- **Job:** the axle on which a drone's arm swings by hand between flight and storage.
- **Datum:** underside of the hinge block, z up.
- **Block:** 28 mm high, with a 5 mm bore through its jaws at z = 0 to 3.5 and 24.5 to 28.
- **Arm:** two bushes of 5 mm bore, at z = 3.55 to 8.55 and 19.45 to 24.45.
- **Body plates:** one on each face of the block, with a 3.2 mm hole on the post's axis. They must be tied together here without squeezing the jaws onto the arm.
- **Load:** 36 N m of bending from a hard landing, passed on by the two bushes.
- **Surroundings:** outdoors, dust, little oil.
- **Need:** 1,200 a year.

Bending sets the material. The bushes' centres are 15.9 mm apart, so 36 N m puts 2.26 kN on each. Carried to the jaws, that is 1.47 kN at a 4.3 mm lever. On the post's hollow end, with a section modulus of 10.4 mm³, it gives about 600 MPa. Hardened 420 stainless bears that, resists rust and gives the bushes a hard surface. I turn the post, harden it and grind it.

It is exactly as long as the block is high, 28 mm. An M3 thread, 7 mm deep, in each end takes a screw through each plate, and the clamping force runs down the post instead of through the jaws.

The journal is 4.97 mm, free in the bushes and the lower jaw. Only the top 3.2 mm is 5.02 mm, for a press in the upper jaw. The post therefore goes in from above and is tight only at the end. Small chamfers lead both diameters in.

The part in FreeCAD (millimetres):

```python
"""Pivot post. As long as the block is high: its two screws clamp the plates to it, and put no load on the jaws."""

import FreeCAD as App
import Part
from FreeCAD import Vector

LEAD_IN = 0.3
BLOCK_H = 28
JAW_GAP = 21
PIVOT_JOURNAL = 4.97
PIVOT_HEAD = 5.02
PIVOT_TAPPED = 7
JAW_T = (BLOCK_H - JAW_GAP) / 2


def turned(profile):
    """A solid of revolution about z from (radius, z) points."""
    points = [Vector(r, 0, z) for r, z in profile]
    face = Part.Face(Part.makePolygon(points + points[:1]))
    return face.revolve(Vector(0, 0, 0), Vector(0, 0, 1), 360)


def post_profile():
    """From the foot up: the journal, and the head that is pressed into the upper jaw."""
    journal, head, neck = PIVOT_JOURNAL / 2, PIVOT_HEAD / 2, BLOCK_H - JAW_T
    return [(journal - LEAD_IN, 0), (journal, LEAD_IN), (journal, neck), (head, neck + LEAD_IN), (head, BLOCK_H)]


post = turned([(0, 0), *post_profile(), (0, BLOCK_H)])
for z in (0, BLOCK_H - PIVOT_TAPPED):
    post = post.cut(Part.makeCylinder(1.5, PIVOT_TAPPED, Vector(0, 0, z)))

result = post
Part.show(result)
```
